All cables of an industrial robot plug in at its foot. This part covers the opening where they enter the base, and carries the plate with the sockets.

- Datum: a point on the base's flat top, x outward, z up. The flat reaches 107 mm ahead of it, 134 behind and 137 to each side.
- Cable opening in the base: 130 (x) by 190 mm, centred on the datum.
- Base threads: four M6, 140 (x) by 236 apart, centred at x = -12.
- Socket plate: 176 x 88 mm, held by four M5 screws at 160 x 70. Its centre is at x = 82, z = 60, and it faces outward and 15° upward. The sockets behind it need an opening of 136 x 74.
- The robot turns overhead: stay below z = 130. Its stop lug also sweeps past behind, between z = 43 and 87, and reaches out to x = -103: stay clear of it.
- Cables may be tugged with 300 N.
- Indoors, dusty; 300 a year.

This is a closed box with one sloping face, and at 300 a year a sand casting in A356 gives it in one piece. A welded sheet box would need several bends and seams, and loose nuts for the plate.

The walls are 6 mm. The sloping front is thicker, about 10 mm, because the plate's M5 screws thread straight into it: that is two diameters of thread. The front leans 15° for the plate, and the other walls have slight draft for the mould.

The box is 115 mm high, 15 below the turning robot, and its back wall stands 6 mm clear of the stop lug. Its foot is a 10 mm flange, 205 by 270, outside the box so that a driver reaches the four M6 screws from above. A 300 N tug at 60 mm height is only 18 Nm on them. The sole is milled, and each screw head gets a spot face 1.5 deep, as a cast surface is no seat for it.

The model, in FreeCAD:

```python
"""Connector hood."""

import math
import FreeCAD as App
import Part
from FreeCAD import Vector


def at(origin, way, x_dir):
    """A place whose z axis points along way."""
    return App.Placement(origin, App.Rotation(x_dir, way.cross(x_dir), way, "ZXY"))


def pos(x, y, z=0):
    return App.Placement(Vector(x, y, z), App.Rotation())


def grid_of(face, dx, dy):
    return [face * pos(i * dx / 2, j * dy / 2) for i, j in ((-1, -1), (1, -1), (1, 1), (-1, 1))]


def level(z):
    return pos(0, 0, z)


CLEAR = {3: 3.4, 4: 4.5, 5: 5.5, 6: 6.6, 8: 9, 10: 11, 12: 13.5, 16: 17.5, 20: 22, 24: 26}
DRAFT = 2
SPOT_FACE, SPOT_DEPTH = {5: 10, 6: 11}, 1.5  # DIN 974, under screw heads on a cast face
HOOD_IN, HOOD_OUT, HOOD_W, HOOD_H, HOOD_WALL, HOOD_LEAN = 305, 510, 270, 115, 6, 15
HOOD_PITCH = (140, 236)
WRIST_STOCK = 3
HOOD_L = HOOD_OUT - HOOD_IN
HOOD_FACE = App.Placement(
    Vector(HOOD_L / 2 - 4, 0, 0), App.Rotation(Vector(0, 1, 0), -HOOD_LEAN)
) * at(Vector(0, 0, 62), Vector(1, 0, 0), Vector(0, 1, 0))
SOCKET_MOUTH = (136, 74)
SOCKET_SCREWS = grid_of(pos(0, 0), 160, 70)
HOOD_FLANGE = 10
# places, diameter, depth
HOOD_HOLES = {
    "foot": (grid_of(pos(-12, 0, HOOD_FLANGE - SPOT_DEPTH), *HOOD_PITCH), CLEAR[6], HOOD_FLANGE),
    "plate": ([HOOD_FACE * p for p in SOCKET_SCREWS], 5, 16),
}


def oblong(w, h, r, place):
    """The outline of a rectangle with round corners."""
    x, y = w / 2, h / 2
    m = r * (1 - math.sqrt(0.5))
    edges = [
        Part.LineSegment(Vector(-x + r, -y, 0), Vector(x - r, -y, 0)),
        Part.Arc(Vector(x - r, -y, 0), Vector(x - m, -y + m, 0), Vector(x, -y + r, 0)),
        Part.LineSegment(Vector(x, -y + r, 0), Vector(x, y - r, 0)),
        Part.Arc(Vector(x, y - r, 0), Vector(x - m, y - m, 0), Vector(x - r, y, 0)),
        Part.LineSegment(Vector(x - r, y, 0), Vector(-x + r, y, 0)),
        Part.Arc(Vector(-x + r, y, 0), Vector(-x + m, y - m, 0), Vector(-x, y - r, 0)),
        Part.LineSegment(Vector(-x, y - r, 0), Vector(-x, -y + r, 0)),
        Part.Arc(Vector(-x, -y + r, 0), Vector(-x + m, -y + m, 0), Vector(-x + r, -y, 0)),
    ]
    wire = Part.Wire([edge.toShape() for edge in edges])
    wire.Placement = place
    return wire


def skin(*wires):
    return Part.makeLoft(list(wires), True, True)


def pad(size, r, z0, z1, place=pos(0, 0), draft=0):
    """A boss or window with round corners from z0, where it has that size, to z1."""
    less = abs(z1 - z0) * math.tan(math.radians(draft))
    start = oblong(*size, r, place * level(z0))
    if not draft:
        return Part.Face(start).extrude(place.Rotation.multVec(Vector(0, 0, z1 - z0)))
    return skin(start, oblong(size[0] - 2 * less, size[1] - 2 * less, r - less, place * level(z1)))


def drill(shape, *groups):
    bores = []
    for places, d, depth in groups:
        bore = Part.makeCylinder(d / 2, depth + 1, Vector(0, 0, -depth))
        bores += [bore.transformed(place.toMatrix()) for place in places]
    return shape.cut(bores)


def spot_face(shape, places, size):
    cutter = Part.makeCylinder(SPOT_FACE[size] / 2, SPOT_DEPTH + 1)
    return shape.cut([cutter.transformed(place.toMatrix()) for place in places])


def hood_body(less, low):
    """The connector hood's leaning box, or the room inside it."""
    wires = []
    top = HOOD_H - less
    for z in (low, top):
        back = -HOOD_L / 2 + 4 + less + z * math.tan(math.radians(DRAFT))
        front = HOOD_L / 2 - 4 - 1.7 * less - z * math.tan(math.radians(HOOD_LEAN))
        wires.append(oblong(front - back, HOOD_PITCH[1] - 16 - 2 * less - z / 10, 18 - less, pos((front + back) / 2, 0, z)))
    box = skin(*wires)
    return box.makeFillet(10 - less, [e for e in box.Edges if e.CenterOfMass.z > top - 0.001])


def hood_skin():
    hood = pad((HOOD_L, HOOD_W), 20, -WRIST_STOCK, HOOD_FLANGE, draft=DRAFT)
    hood = hood.fuse(hood_body(0, 0))
    # where the box stands on the flange, inside the flange's rim
    foot = [
        e for e in hood.Edges
        if all(abs(v.Z - HOOD_FLANGE) < 0.001 for v in e.Vertexes)
        and abs(e.CenterOfMass.x) < HOOD_L / 2 - 2.5
        and abs(e.CenterOfMass.y) < HOOD_PITCH[1] / 2 - 6
    ]
    return hood.makeFillet(2.5, foot)


hood = hood_skin()
hood = hood.cut(Part.makeBox(400, 400, 50, Vector(-200, -200, -50)))
hood = hood.cut(hood_body(HOOD_WALL, -WRIST_STOCK))
hood = hood.cut(pad(SOCKET_MOUTH, 10, -20, 1, HOOD_FACE))
hood = spot_face(hood, HOOD_HOLES["foot"][0], 6)
hood = drill(hood, *HOOD_HOLES.values())

result = hood
Part.show(result)
```
